The front wheels of a slow field machine rise and fall by 50 mm on upright guides, two to a wheel. Design that guide; 120 a year.

It stands between two 15 mm steel plates, 431 mm apart, with a shim of about 1 mm to take up the rest. Each plate has a 20.5 mm hole on the guide's axis for an M20 × 45 bolt from outside. Two sliding blocks, 50 mm high with centres 240 mm apart, run on it in plain composite bushes, which we buy to suit your diameter. The blocks have room for a bore of 50 mm at most. A rubber stop 20 mm high sits at each end.

The worst case comes with the wheel fully up, when the block centres are 145 and 385 mm from the lower end. Braking or pulling puts 5.5 kN on the lower block and 3.2 kN the other way on the upper. At right angles to that, the wheel's weight adds 5 kN on each, in opposite directions. Wet grit is always present.

Bending sets the diameter. At the lower block the pull gives about 480 N m and the weight about 405 N m at right angles, together 628 N m. A 40 mm bar has a modulus of about 6,260 mm³, so it sees 100 MPa. A 30 mm bar would see nearly 240 MPa, and an M20 thread would leave it a wall of only 5 mm.

I take bright C45 bar, faced to 430 mm, with 1.5 mm chamfers that lead it into the bushes. Each end is drilled and tapped M20, 40 mm deep. The bolts reach about 30 mm in, so they clamp before they bottom.

Composite bushes need a smooth, hard partner that grit and water do not pit. The bar is therefore ground over its whole length and hard chromed, with the threads masked. There is no shoulder or groove: the plates locate the ends, and both ends are alike.

CAD program (build123d, mm):

```python
"""Pillar."""

from build123d import *

PILLAR_D = 40
PILLAR_L = 430
PILLAR_SECTION = [(0, 0), (PILLAR_D - 0.06, 0, 1.5), (PILLAR_D - 0.06, PILLAR_L, 1.5), (0, PILLAR_L)]
PILLAR_BOLT = 20
PILLAR_THREAD = 40
OUT, IN, END, MID, UP, DOWN = (Vector(v) for v in ((1, 0, 0), (-1, 0, 0), (0, 1, 0), (0, -1, 0), (0, 0, 1), (0, 0, -1)))


def outline(points, r=0):
    with BuildSketch() as sketch:
        Polygon(*points, align=None)
        if r:
            fillet(sketch.vertices(), r)
    return sketch.sketch


def chamfered(section):
    """(radius, z) round a turned section, whose corners are (diameter, z) or (diameter, z, chamfer)."""
    corners, points = [Vector(c[0] / 2, c[1]) for c in section], []
    for k, (corner, given) in enumerate(zip(corners, section)):
        neighbours = (corners[k - 1], corners[(k + 1) % len(corners)])
        points += [corner + (n - corner).normalized() * given[2] for n in neighbours] if len(given) > 2 else [corner]
    return [(p.X, p.Y) for p in points]


def half_section(section):
    return Plane.XZ * outline(chamfered(section))


def face_at(point, normal=UP):
    return Plane(origin=point, z_dir=normal)


def wall_holes(points, normal, d, depth):
    """Holes at those points of a face that looks along the normal."""
    with Locations(*[face_at(p, normal) for p in points]):
        Hole(d / 2, depth)


with BuildPart() as pillar:
    revolve(half_section(PILLAR_SECTION))
    wall_holes([(0, 0, 0), (0, 0, PILLAR_L)], UP, PILLAR_BOLT, PILLAR_THREAD)

result = pillar.part
```
